Design the housing that carries a track's drive shaft, so that the gearbox behind it feels torque only. Two per vehicle, 120 a year.

Datum: the flange face that meets the hull's gasket, on the shaft's axis; positive is outboard.

- Hull: an opening of 100.4 mm, 8 mm deep from the datum inward, with six M6 threads on a 114 mm circle, two of them at the shaft's height.
- Gearbox, inside: a flat face with a 70 h8 pilot 2.5 mm high, and four M8 threads on an 85 mm circle, at 45 degrees to the vertical. It must not touch the hull.
- Shaft: two 6205 bearings (52 outside, 15 wide) from 2 to 17 and from 35 to 50, then a 32 x 52 x 7 lip seal.
- Sprocket hub: begins at 64.
- Track: runs round the housing at a radius of 73 mm.

The track pulls with up to 1,670 N at 84.5 mm. Mud packs round the outside.

Both bearings must share one axis, so I bore their seats in one pass, 52 mm right through to a 44 mm lip that stops the inner bearing. A circlip groove holds the outer one, and the seal sits in the same bore. The body ends at 62 mm, 2 mm short of the hub.

A 99.9 mm nose passes the hull and stands 1 mm proud inside. The gearbox seats on that nose, in a 70 mm recess 3 mm deep, and never touches the hull. Its four screws go through from outside.

The flange is 128 mm across and 8 thick, which keeps it within the track's 73 mm radius. The pull tips it with 1,670 x 84.5 = 141 N m, which puts about 0.8 kN on the worst M6 screw.

Turned 6061-T6 keeps this bulky piece light. It is anodised against mud and water, with the seats masked.

The model, in OpenSCAD:

```openscad
// Bearing housing. Its origin is the datum; z points outboard and x up.

$fn = 192;
eps = 0.01;

pilot_d = 70;  // side face of a size 050 gearbox
drive_circle = 85;
housing_flange = [128, 8];
flange_circle = 114;
housing_d = 64;
housing_length = 62;
housing_lip = [44, 2];
housing_nose = [100, 9];  // the nose passes the hull, and carries the gearbox in an H7 recess
housing_recess = 3;
drive_bearing = [25, 52, 15];  // 6205
bearing_zs = [2, 35];
circlip_groove = [55, 2.15];
circlip_z = bearing_zs[1] + drive_bearing[2];
clear_m6 = 6.6;
clear_m8 = 9;

flange_d = housing_flange[0];
flange_thick = housing_flange[1];
seat = drive_bearing[1];
groove_d = circlip_groove[0];
groove_width = circlip_groove[1];
nose = housing_nose[0] - 0.1;
face = -housing_nose[1];

module ring(diameter, count, start = 45) {
    for (k = [0 : count - 1])
        rotate([0, 0, start + 360 * k / count])
            translate([diameter / 2, 0, 0])
                children();
}

// A body of revolution about z through [diameter, z] corners.
module turned(profile) {
    rotate_extrude()
        polygon([for (p = profile) [p[0] / 2, p[1]]]);
}

// A hole through the nose and the flange.
module hole(d) {
    translate([0, 0, face - eps])
        cylinder(d = d, h = flange_thick - face + 2 * eps);
}

difference() {
    turned([
        [housing_lip[0], face + housing_recess],
        [pilot_d, face + housing_recess],
        [pilot_d, face + 0.5],
        [pilot_d + 1, face],
        [nose - 2, face],
        [nose, face + 1],
        [nose, 0],
        [flange_d - 1, 0],
        [flange_d, 0.5],
        [flange_d, flange_thick - 0.5],
        [flange_d - 1, flange_thick],
        [housing_d, flange_thick],
        [housing_d, housing_length - 1],
        [housing_d - 2, housing_length],
        [seat + 2, housing_length],
        [seat, housing_length - 1],
        [seat, circlip_z + groove_width],
        [groove_d, circlip_z + groove_width],
        [groove_d, circlip_z],
        [seat, circlip_z],
        [seat, housing_lip[1]],
        housing_lip
    ]);
    ring(drive_circle, 4) hole(clear_m8);
    ring(flange_circle, 6, 30) hole(clear_m6);
}
```
